To clean a diffusion pump, the user reaches in through the inlet and lifts out a domed aluminium cap. The cap needs two small grips, one on each side of its centre, for fingertips in gloves.

The cap's top is a shallow dome of 400 mm radius. Each grip stands on it about 29 mm from the centre and stays on for good. A strap 20 mm wide crosses the cap's centre, its middle line 38 degrees from the grips. To come off, it first twists 10 degrees toward them. Its underside passes 2.9 mm above the dome there, and it then lifts straight up. The grip must not catch it.

The cap weighs about 0.1 kg, but old oil can make it stick, so allow a 20 N pull on each grip. It works in high vacuum and oil vapour, and is washed in solvent. We build 300 pumps a year, which makes 600 grips.

A fingertip has to get under the grip, while a strap sweeps low over its foot. So the tab is a flat foot with one leg bent up by 35 degrees, pointing away from the cap's centre. The foot is 2.28 mm thick and passes under the strap with about 0.6 mm to spare. The leg starts far enough out to miss the strap's edge.

The leg is 15 mm long, and its tip stands about 9 mm above the dome, which lets a fingertip in. At 20 N the bend sees 20 × 14/6.9 mm³ = 41 MPa, which the 8 mm wide strip bears easily.

The tab is cut by laser from 5052 sheet and bent once, with a 2.4 mm inside radius. Aluminium welds to the aluminium cap, so no screw hole can trap air. It also needs no coat in the vacuum. Tumbling takes off the burrs that would cut a glove.

The model, in CadQuery:

```python
"""Lifting tab."""

from math import cos, radians, sin, tan
import cadquery as cq

STRIP = 2.28
STRIP_BEND = 2.4
TAB_W = 8
TAB_FOOT = 8
TAB_L = 15
TAB_ANGLE = 35


def polar(r, angle, z=0):
    return cq.Vector(r * cos(radians(angle)), r * sin(radians(angle)), z)


outer = cq.Vector(TAB_FOOT / 2, 0)
inner = cq.Vector(TAB_FOOT / 2 - STRIP * tan(radians(TAB_ANGLE / 2)), STRIP)
tip = outer + polar(TAB_L, TAB_ANGLE)

result = (
    cq.Workplane("XZ")
    .polyline([
        (-TAB_FOOT / 2, 0),
        outer,
        tip,
        tip + polar(STRIP, TAB_ANGLE + 90),
        inner,
        (-TAB_FOOT / 2, STRIP),
    ])
    .close()
    .extrude(TAB_W / 2, both=True)
    .edges(cq.selectors.NearestToPointSelector((outer.x, 0, outer.y)))
    .fillet(STRIP_BEND + STRIP)
    .edges(cq.selectors.NearestToPointSelector((inner.x, 0, inner.y)))
    .fillet(STRIP_BEND)
)
```
